The thumb piece on the release latch of a server power supply. People must find it at once and see which way to push.

- It sits on a steel tongue 0.8 thick, hardened, with its middle plane at z 32.9. The tongue spans x 50.3 to 58.3 and y -22.5 to about -8, where it joins the latch.
- The tongue has two 2.5 holes, at x 55.3, y -14.5 and x 54.3, y -19.
- Datum, mm: x from the module's left side, y from its front face (outside is negative), z up from the underside.
- Push: to the left, up to 20 N; it moves about 4.
- A mains plug lies below, with its top at z 28.3. The bay's roof is at z 40.4.
- Dry indoor air, next to mains: it must not feed a flame.
- 200,000 a year.

Moulding the grip straight over the tongue removes a fastening and any rattle. Plastic flows through the two holes and locks it against the push. PC-ABS V0 is tough, does not feed a flame and takes a strong red.

The tongue lies in the parting plane, so the grip is the same above and below, with 1 degree of draft each way. The slab is 4.3 thick, which leaves 1.75 over each face of the steel. At the right, the front and the widest part of the left the cover is 1.5 to 1.6, so the plastic cools fairly evenly there. Toward the rear of the left side it is uneven: about 3 where the tongue narrows, at y -12, and only 0.9 at the very end. The thick spot cools last and may show a slight sink, away from the thumb.

Toward the right edge the slab sweeps up to a pad 6.3 high, because that edge takes the thumb. Its underside is then at z 29.75, about 1.4 above the plug. A raised arrow on both faces points left, the way to push. It is 0.9 high and ends just below the pad's top, so the pad shields it from wear.

The model, in FreeCAD:

```python
"""Latch grip."""

import math

import FreeCAD as App
import Part
from FreeCAD import Vector

T = 0.8
DRAFT = 1
GRIP_SIZE, GRIP_PAD, ARROW_H = (11.1, 16, 4.3), (1.6, 6.3), 0.9


def polygon(points):
    """Closed wire through the points."""
    return Part.makePolygon(points + points[:1])


def inset(points, distance):
    """Corners of a counterclockwise polygon with its sides moved inwards."""
    corners = []
    for i, p in enumerate(points):
        u = (p - points[i - 1]).normalize()
        v = (points[(i + 1) % len(points)] - p).normalize()
        corners.append(p + (v - u) * (distance / u.cross(v).z))
    return corners


def rounded(centres, radius, z):
    """Wire at height z around equal circles, given counterclockwise."""
    up = Vector(0, 0, z)
    edges = []
    for i, c in enumerate(centres):
        following = centres[(i + 1) % len(centres)]
        u = (c - centres[i - 1]).normalize()
        v = (following - c).normalize()
        n1, n2 = Vector(u.y, -u.x, 0), Vector(v.y, -v.x, 0)
        middle = (n1 + n2).normalize()
        start, end = c + n1 * radius + up, c + n2 * radius + up
        edges.append(Part.Arc(start, c + middle * radius + up, end).toShape())
        edges.append(Part.LineSegment(end, following + n2 * radius + up).toShape())
    return Part.Wire(edges)


def make_tongue():
    """The end of the latch's tongue that sits in the grip."""
    # tongue; the grip is keyed through its holes
    points = [(-6.5, 1), (-6.5, -4), (-9.5, -7), (-9.5, -12), (-7.5, -14.5), (-1.5, -14.5), (-1.5, 1)]
    face = Part.Face(polygon([Vector(x, y, -T / 2) for x, y in points]))
    tongue = face.extrude(Vector(0, 0, T))
    corners = [
        e for e in tongue.Edges
        if e.BoundBox.ZLength > T / 2 and e.CenterOfMass.y < 0.9
    ]
    tongue = tongue.makeFillet(1, corners)
    holes = [Part.makeCylinder(1.25, T + 2, Vector(x, y, -T / 2 - 1)) for x, y in [(-4.5, -6.5), (-5.5, -11)]]
    return tongue.cut(holes[0]).cut(holes[1])


def grip_body():
    """The grip without the tongue's room, about the rear end of its thumb pad."""
    width, length, thick = GRIP_SIZE
    pad, pad_height = GRIP_PAD
    outline = [
        Vector(x, y, 0)
        for x, y in [(0, 0), (-width + 3.5, 0), (-width, -5), (-width, -length + 2), (-width + 2.5, -length), (0, -length)]
    ]
    top = polygon(inset(outline, pad_height / 2 * math.tan(math.radians(DRAFT))))
    top.translate(Vector(0, 0, pad_height / 2))
    grip = Part.makeLoft([polygon(outline), top], True, True)

    # the slab sweeps up into the thumb pad
    profile = [(-pad, pad_height / 2), (-pad - 1, thick / 2), (-width, thick / 2), (-width, pad_height / 2)]
    sweep_up = Part.Face(polygon([Vector(x, 0, z) for x, z in profile])).extrude(Vector(0, -length, 0))
    bend = [
        e for e in sweep_up.Edges
        if (e.CenterOfMass - Vector(-pad - 1, -length / 2, thick / 2)).Length < 0.01
    ]
    grip = grip.cut(sweep_up.makeFillet(1.5, bend))

    # the top's outer edges, without the long ones across the slab
    rim = [
        e for e in grip.Edges
        if min(v.Z for v in e.Vertexes) > thick / 2 - 0.01
        and (abs(e.Length - length) > 1 or e.CenterOfMass.x > -0.1)
    ]
    grip = grip.makeFillet(0.4, rim)

    # arrow: the way to push
    tips = [
        Vector(x, y, 0)
        for x, y in [(-width + 1.2, -length / 2), (-3.7, -length + 2.5), (-3.7, -2.5)]
    ]
    centres = inset(tips, 0.4)
    arrow = Part.makeLoft(
        [
            rounded(centres, 0.4, thick / 2),
            rounded(centres, 0.4 - ARROW_H * math.tan(math.radians(5)), thick / 2 + ARROW_H),
        ],
        True,
        True,
    )
    grip = grip.fuse(arrow)
    return grip.fuse(grip.mirror(Vector(0, 0, 0), Vector(0, 0, 1)))


result = grip_body().cut(make_tongue()).removeSplitter()
Part.show(result)
```
